This gear takes the swivel motor's torque, 71 N m at peak and up to 3,440 rpm, to a spur wheel of 96 teeth, module 2.5 and 20° pressure angle, whose axis lies 160 mm away. Measured from the motor's flange face, the wheel's teeth lie 60 to 80 mm out; the motor's 35 mm shaft runs from a 41 mm shoulder at 6 mm to its end at 79 mm, with a 10 × 8 mm key and an M8 thread in the end. Motor and gear are lowered together through a 106 mm bore into a grease room, 1,000 times a year.

The centre distance fixes the teeth: 2 × 160 / 2.5 − 96 = 32. They are 22 mm wide, so they overlap the wheel by 1 mm on each side. At peak they carry 71 / 0.04 = 1,775 N and run at 14 m/s. I therefore hob them in 16MnCr5, case-harden them, and grind flanks and bore.

The tips are cut to 0.8 modules, which gives 84 mm over the teeth. That passes the 106 mm bore and leaves 1.1 mm to the foot of the wheel's teeth, clear of the step that grinding leaves there.

The gear is 75 mm long. It starts at the motor's shoulder and ends 2 mm beyond the shaft, so a washer under the M8 end screw presses on the gear and not on the shaft. A 56 mm hub spans the distance and keeps 7 mm of steel over the keyway.

CAD program (FreeCAD, mm):

```python
"""Swivel pinion. z = 0 is its toothed end, 81 mm out from the motor's flange face; z runs back toward the motor."""

import math
import FreeCAD as App
import Part
from FreeCAD import Vector

KEY_WIDTH, KEY_IN_HUB = 10, 3.3  # DIN 6885
LEAD = 0.5
MODULE, TEETH, WIDTH, LENGTH, HUB, BORE = 2.5, 32, 22, 75, 56, 35  # teeth from z = 0, hub on to `LENGTH`
PRESSURE_ANGLE = 20
ADDENDUM = 0.8  # modules; stub teeth, whose tips clear the step that grinding leaves at the foot of the mating flank
BACKLASH = 0.1


def polar(radius, angle):
    return Vector(radius * math.cos(math.radians(angle)), radius * math.sin(math.radians(angle)), 0)


def keyway(d, length):
    """The room for a key in a hub, toward +X."""
    return Part.makeBox(d / 2 + KEY_IN_HUB, KEY_WIDTH, length + 2, Vector(0, -KEY_WIDTH / 2, -1))


def involute(pitch, r):
    a = math.acos(min(pitch * math.cos(math.radians(PRESSURE_ANGLE)) / r, 1))
    return math.tan(a) - a


def half_tooth(module, teeth, radius, backlash=BACKLASH):
    """Half the angle that an involute tooth takes at this radius."""
    pitch = module * teeth / 2
    return math.degrees((math.pi * module - backlash) / 4 / pitch + involute(pitch, pitch) - involute(pitch, radius))


def toothed(module, teeth):
    """A spur gear's outline, with a tooth on +X."""
    pitch = module * teeth / 2
    radii = (pitch - 1.25 * module, pitch, pitch + ADDENDUM * module)

    def flank(k, way):
        return [polar(r, k * 360 / teeth + way * half_tooth(module, teeth, r)) for r in radii]

    edges = []
    for k in range(teeth):
        rise, fall = flank(k, -1), flank(k, 1)[::-1]
        edges += [
            Part.Arc(*rise).toShape(),
            Part.LineSegment(rise[-1], fall[0]).toShape(),
            Part.Arc(*fall).toShape(),
            Part.LineSegment(fall[-1], flank((k + 1) % teeth, -1)[0]).toShape(),
        ]
    return Part.Face(Part.Wire(edges))


def bored(d, length):
    """The room for the shaft, its two ends chamfered."""
    r = d / 2
    return [
        Part.makeCylinder(r, length),
        Part.makeCone(r + LEAD, r, LEAD),
        Part.makeCone(r, r + LEAD, LEAD, Vector(0, 0, length - LEAD)),
    ]


piece = toothed(MODULE, TEETH).extrude(Vector(0, 0, WIDTH))
piece = piece.fuse(Part.makeCylinder(HUB / 2, LENGTH)).removeSplitter()
for tool in bored(BORE, LENGTH):
    piece = piece.cut(tool)
piece = piece.cut(keyway(BORE, LENGTH))

result = piece.removeSplitter()
Part.show(result)
```
